Upper shell of a drone's tail door, quantity one a year. The door swings on one side, latches on the other, and is opened by hand to change batteries. It must shed drizzle and stand rotor wash.

Positions are given as u, aft from the door's back, and height above ground. The cabin it continues is 664 mm high there and 521.2 mm wide. The lower shell is equally wide along its whole length. Its side edges run from (0, 250) to (135, 220), then rise straight to a tip at (437, 412). Your shell laps over it: 15 mm flanges for the bond lie inside your sides along the rising edges, and inside your roof at the tip. The first 135 mm of each side edge have none, nor do the next 12 mm and the last 20 mm before the tip. The flange inside your roof stops 6 mm short of each side.

Two hinge leaves fix to the left side, looking aft, each with two 4 mm rivets at u = 11 mm, 25 mm apart in height and centred at 330 and 565 mm. Two M5 latch posts fix to the other side at u = 26 mm, heights 318 and 565 mm. A sheet frame lies behind these points. It is bonded to your shell too, on laps 48 mm wide at the sides and 22 mm at the roof.

The lower shell keeps its width to the tip, so the upper one can be a plain wedge: a flat roof and two flat sides. That takes one blank and two folds, with no open seam and no tool to pay for.

The roof falls in a straight line from 664 mm to the tip at 412 mm, a slope of 30°, which sheds water aft. Each side is cut to follow the lower shell's edge and covers its lap. Over the first 135 mm there is no lap, and the shells leave a slit of about 1 mm between their edges, where drizzle could get in. Where the flanges stop short, just past (135, 220) and at the tip's two corners, the gap widens to about 2 mm. All of these are filled with polyurethane sealant once the shells are bonded.

The material is 0.6 mm 5052, laser-cut, folded at 1 mm inside radius and painted white. The laps are masked, because paint would weaken the bond. The roof ends at the tip in a bare 0.6 mm edge with two corners, which could cut a hand that moves the door if they were left sharp and square. So the laser rounds these two corners to 0.8 mm, as they stand only 0.84 mm clear of the folds, and all edges are deburred before painting.

The four rivet holes are 4.2 mm and the two post holes 5.5 mm. Hinge and latch forces pass into the frame behind, so the sheet needs no thickening there.

The part in FreeCAD (millimetres):

```python
"""Tail hood."""

from math import atan2, cos, degrees, hypot, sin, tan

import FreeCAD as App
import Part
from FreeCAD import Vector

SKIN, SKIN_BEND = 0.6, 1
CABIN_X = 435
CABIN_Y = 260
DOOR_GAP = 2.8
DOOR_TOP = 664
DOOR_X = CABIN_X + DOOR_GAP
TAIL_CHINE, TAIL_KNEE, TAIL_TIP = 250, (135, 220), (437, 412)
TIP_R = 0.8  # rounds the roof's corners at the tip, which stand 0.84 clear of the folds
FITTING_Z = (318, 565)
PIN_X, PIN_H = CABIN_X + DOOR_GAP / 2, 5.5
HINGE_Z = (330, 565)
HINGE_HOLES = 25
LATCH_X = 412
LATCH_REACH = 52
CLEAR = {2.5: 2.9, 3: 3.4, 4: 4.5, 5: 5.5, 6: 6.6, 8: 9}
RIVET_HOLE = 4.1
SIDES = (-1, 1)


def folded():
    """Sheet that lines the top and the sides of the tail, bent along the roof's edges."""
    half = CABIN_Y + SKIN
    setback = SKIN_BEND + SKIN
    slope = atan2(DOOR_TOP - TAIL_TIP[1], TAIL_TIP[0])
    ramp = atan2(TAIL_TIP[1] - TAIL_KNEE[1], TAIL_TIP[0] - TAIL_KNEE[0])
    length = hypot(TAIL_TIP[0], DOOR_TOP - TAIL_TIP[1])

    # the roof and its bends lie flat here, x running down to the tip
    width = half - setback
    roof = Part.makeBox(length, 2 * width, SKIN, Vector(0, -width, -SKIN))
    tip = [e for e in roof.Edges if e.BoundBox.XMin > length - 0.01 and e.Length < 2 * SKIN]
    roof = roof.makeFillet(TIP_R, tip)
    start = setback * tan(slope)
    end = length - setback / tan(slope + ramp)
    bends = []
    for side in SIDES:
        y = side * width
        strip = Part.Face(Part.makePolygon([
            Vector(start, y, 0), Vector(end, y, 0),
            Vector(end, y, -SKIN), Vector(start, y, -SKIN), Vector(start, y, 0)]))
        bends.append(strip.revolve(Vector(0, y, -setback), Vector(-side, 0, 0), 90))
    place = App.Placement(Vector(0, 0, DOOR_TOP), App.Rotation(Vector(0, 1, 0), degrees(slope)))
    roof, *bends = [shape.transformed(place.toMatrix()) for shape in (roof, *bends)]

    # the sides end where the bends begin
    reach = setback / sin(slope + ramp)
    outline = [
        (0, TAIL_CHINE),
        TAIL_KNEE,
        (TAIL_TIP[0] - reach * cos(ramp), TAIL_TIP[1] - reach * sin(ramp)),
        (0, DOOR_TOP - setback / cos(slope)),
    ]
    walls = []
    for side in SIDES:
        points = [Vector(x, side * half, z) for x, z in outline]
        wall = Part.Face(Part.makePolygon(points + points[:1]))
        walls.append(wall.extrude(Vector(0, -side * SKIN, 0)))
    return roof.multiFuse(bends + walls).removeSplitter()


def on_door(side, z):
    """The foot of the hinge pin on a door's side."""
    return Vector(PIN_X - DOOR_X, side * (CABIN_Y + SKIN), z)


def door_rivets():
    return [on_door(1, z) + Vector(HINGE_HOLES / 2, 0, side * HINGE_HOLES / 2) for z in HINGE_Z for side in SIDES]


def door_keepers():
    """Where the latch posts stand on the door's side."""
    u = LATCH_X + LATCH_REACH - PIN_X
    return [on_door(-1, z) + Vector(u, 0, 0) for z in FITTING_Z]


def with_fittings(sheet):
    holes = []
    for places, size, side in ((door_rivets(), RIVET_HOLE + 0.1, 1), (door_keepers(), CLEAR[5], -1)):
        for place in places:
            holes.append(Part.makeCylinder(size / 2, 4 + 1, place + Vector(0, side, 0), Vector(0, -side, 0)))
    return sheet.cut(Part.makeCompound(holes))


def make_tail_hood():
    return with_fittings(folded())


result = make_tail_hood()
Part.show(result)
```
